Pressed for space inside an aluminium motor frame bored 96 mm, a core must lead the field of a three-phase, four-pole, 50 Hz winding to a rotor 57.4 mm in diameter and 60 mm long. The winding lies in 24 equal slots, each with 195 wires of 0.4 mm behind a 0.2 mm film, and its coils are inserted from the bore. It may reach 130 °C, the core must still sit tight in the frame when warm, and 20,000 motors are built a year with one core each.

Alternating flux at 50 Hz would drive eddy currents through solid iron, so I stack 120 stamped and interlocked sheets of 0.5 mm M400-50A. The 58 mm bore leaves a 0.3 mm air gap. The teeth are 3.6 mm wide with parallel sides, so the flux density stays even along them. Six teeth serve a pole: 6 x 3.6 x 2/π is 13.8 mm of full flux, and half of it turns each way, so the ring behind the slots is 7 mm thick. Each slot has about 61 mm²; 195 wires hold 24.5 mm² of copper, or 40%, which leaves room for film and insertion. Wires enter through a 2.2 mm mouth. The outside is 96.1 mm for a shrink fit. Aluminium outgrows steel by about 0.001 mm per kelvin at this diameter, so the grip lasts for a rise of some 100 K; that the frame stays below that is to be tested.

The part in CadQuery (millimetres):

```python
"""Stator core."""

from math import cos, pi, tan
import cadquery as cq

STATOR_D = 96
STATOR_BORE = 58
STATOR_SHRINK = 0.1
CORE_L = 60
SLOTS, SLOT_IN, SLOT_OUT, SLOT_MOUTH, SLOT_R = 24, 30.2, 41, 2.2, 1.2
TOOTH_W = 3.6


def slot():
    """A stator slot between parallel-sided teeth, on +X."""
    lean = pi / SLOTS
    ends = [(r, r * tan(lean) - TOOTH_W / 2 / cos(lean)) for r in (SLOT_IN, SLOT_OUT)]
    return (
        cq.Workplane("XY")
        .polyline([(r, -half) for r, half in ends] + ends[::-1])
        .close()
        .extrude(CORE_L)
        .edges("|Z")
        .edges(">X")
        .fillet(SLOT_R)
    )


mouth = cq.Workplane("XY").center(SLOT_IN, 0).rect(3, SLOT_MOUTH).extrude(CORE_L)
room = slot().union(mouth).val()

core = (
    cq.Workplane("XY")
    .circle((STATOR_D + STATOR_SHRINK) / 2)
    .circle(STATOR_BORE / 2)
    .extrude(CORE_L)
    .polarArray(0, 0, 360, SLOTS)
    .eachpoint(lambda loc: room.moved(loc), combine="cut")
)

result = core
```
